This piece brings the light of a white LED to the face of a toy drone's nose, as a thin curved running light.

- It sits in a nose panel 2 mm thick, whose face is curved to a 40 mm radius about a vertical axis.
- The opening is a crescent 1 mm wide at its start and about 1.25 mm from the bend on. With x measured outward from the centreline and z up, it starts at x 13.6, z 39.5 to 40.5, bends round near (18.4, 39.3) and ends between (20.4, 42.6) and (19.3, 43.2).
- Round the crescent, the panel's face is sunk 1 mm.
- The LED is at x 16.5, z 41.3, on a board about 5 mm behind the panel.
- It must not be pushed out through the front, and carries no other load.
- 200,000 a year.

PC, injection moulded: it carries the light and copies the crescent in one shot.

The front is a plug with the opening's own outline, 0.03 mm smaller all round. It ends 0.7 mm behind the nose's face. The panel there is sunk by 1 mm, so the lit edge stands 0.3 mm proud of its surroundings and shows from the side.

Behind the panel the plug grows into a flange of 8.4 x 5.7 mm, 1.1 mm thick. It can't pass the opening, and gives glue a surface. It adds next to no light: its faces are parallel, so what enters beside the crescent runs on into the panel's back. Both faces of the flange follow the nose's curve, so it lies flat against the panel's back.

The model, in build123d:

```python
"""Light guide right. Here x runs to the drone's left, so the piece lies at negative x; the nose points to -y, and the axis of its curve stands at x 0, y -33."""

import math
from functools import cache
from build123d import *

DRAFT = 1.0
NOSE_R, NOSE_CENTRE, FASCIA = 40, -33, 2
CRESCENT = [(13.6, 39.5), (18.4, 39.3, 3), (20.4, 42.6, 0.4), (19.3, 43.2, 0.4), (17.7, 40.6, 2), (13.6, 40.5)]
GUIDE_FLANGE, GUIDE_THICK = (12.6, 21, 38.3, 44), 1.1


def tan(degrees):
    return math.tan(math.radians(degrees))


def point(u, v, h, along):
    """u, v across the axis 'along' (z: x, y; y: x, z; x: y, z), and h on it."""
    return Vector({"z": (u, v, h), "y": (u, h, v), "x": (h, u, v)}[along])


def rect(u0, u1, v0, v1, r=0):
    return [(u0, v0, r), (u1, v0, r), (u1, v1, r), (u0, v1, r)]


def bends(corners, inset):
    """For each corner (u, v, radius) of an outline that is moved in by inset: where its arc starts and ends, its centre and its angle."""
    spots = [Vector(c[0], c[1]) for c in corners]
    hand = math.copysign(1, sum(a.cross(b).Z for a, b in zip(spots, spots[1:] + spots[:1])))
    out = []
    for k, spot in enumerate(spots):
        into, away = (spot - spots[k - 1]).normalized(), (spots[(k + 1) % len(spots)] - spot).normalized()
        turn = math.atan2(into.cross(away).Z, into.dot(away))
        left = Vector(-into.Y, into.X)
        spot += (left + Vector(-away.Y, away.X)) * (hand * inset / (1 + into.dot(away)))
        r = corners[k][2] if len(corners[k]) > 2 else 0
        r = r and max(r - inset * hand * math.copysign(1, turn), 0.1)
        reach = r * abs(math.tan(turn / 2))
        out.append((spot - into * reach, spot + away * reach, spot - into * reach + left * math.copysign(r, turn), math.degrees(turn) if r else 0))
    return out


def stack(corners, *levels, along="z"):
    """A solid of one outline; each level is a height and how far the outline is moved in there."""
    rings = [[([point(p.X, p.Y, h, along) for p in bend[:3]], bend[3]) for bend in bends(corners, inset)] for h, inset in levels]
    normal = point(1, 0, 0, along).cross(point(0, 1, 0, along))
    arc = lambda p, angle: Edge.make_three_point_arc(p[0], p[2] + (p[0] - p[2]).rotate(Axis((0, 0, 0), normal), angle / 2), p[1])
    faces = []
    for ring in (rings[0], rings[-1]):
        edges = [arc(p, angle) for p, angle in ring if angle]
        edges += [Edge.make_line(ring[k - 1][0][1], p[0]) for k, (p, _) in enumerate(ring) if (ring[k - 1][0][1] - p[0]).length > 1e-5]
        faces.append(Face(Wire(edges)))
    for low, high in zip(rings, rings[1:]):
        for k, ((p, angle), (q, _)) in enumerate(zip(low, high)):
            if (low[k - 1][0][1] - p[0]).length > 1e-5:
                faces.append(Face(Wire.make_polygon([low[k - 1][0][1], p[0], q[0], high[k - 1][0][1]])))
            if angle and (q[2] - p[2]).cross(normal).length < 1e-6:
                faces.append(Face.revolve(Edge.make_line(p[0], q[0]), abs(angle), Axis(p[2], normal * math.copysign(1, angle))))
            elif angle:
                faces.append(Face.make_surface_from_curves(arc(p, angle), arc(q, angle)))
    return Solid(Shell(faces)).fix()


def slab(corners, h0, h1, inset=0, draft=DRAFT, along="z"):
    """An outline drawn out from h0 to h1, narrowing by its draft."""
    return stack(corners, (h0, inset), (h1, inset + abs(h1 - h0) * tan(draft)), along=along)


def peg(u, v, d, h0, h1, draft=DRAFT, along="z"):
    """A round boss or hole, d across at h0 and narrowing toward h1 by its draft."""
    plane = Plane(point(u, v, h0, along), z_dir=point(0, 0, h1 - h0, along))
    if not draft:
        return Solid.make_cylinder(d / 2, abs(h1 - h0), plane)
    return Solid.make_cone(d / 2, d / 2 - abs(h1 - h0) * tan(draft), abs(h1 - h0), plane)


def nose_round(depth):
    """All that lies behind the nose's face by depth or more."""
    return peg(0, NOSE_CENTRE, 2 * (NOSE_R - depth) + 0.5, 20, 60, 0.6).rotate(Axis((0, NOSE_CENTRE, 0), (0, 0, 1)), 90)


def fascia_layer(corners, front, back, inset=0):
    """An outline, seen from ahead, between two depths behind the nose's face."""
    return (slab(corners, -80, -55, inset, 0, "y") & nose_round(front)) - nose_round(back)


@cache
def make_light_guide_left():
    with BuildPart() as guide:
        add(fascia_layer(rect(*GUIDE_FLANGE, 1), FASCIA, FASCIA + GUIDE_THICK))  # flange
        add(fascia_layer(CRESCENT, 0.7, FASCIA + 0.5, 0.03))
    return guide.part


with BuildPart() as guide:
    add(make_light_guide_left())
    mirror(about=Plane.YZ, mode=Mode.REPLACE)

result = guide.part
```
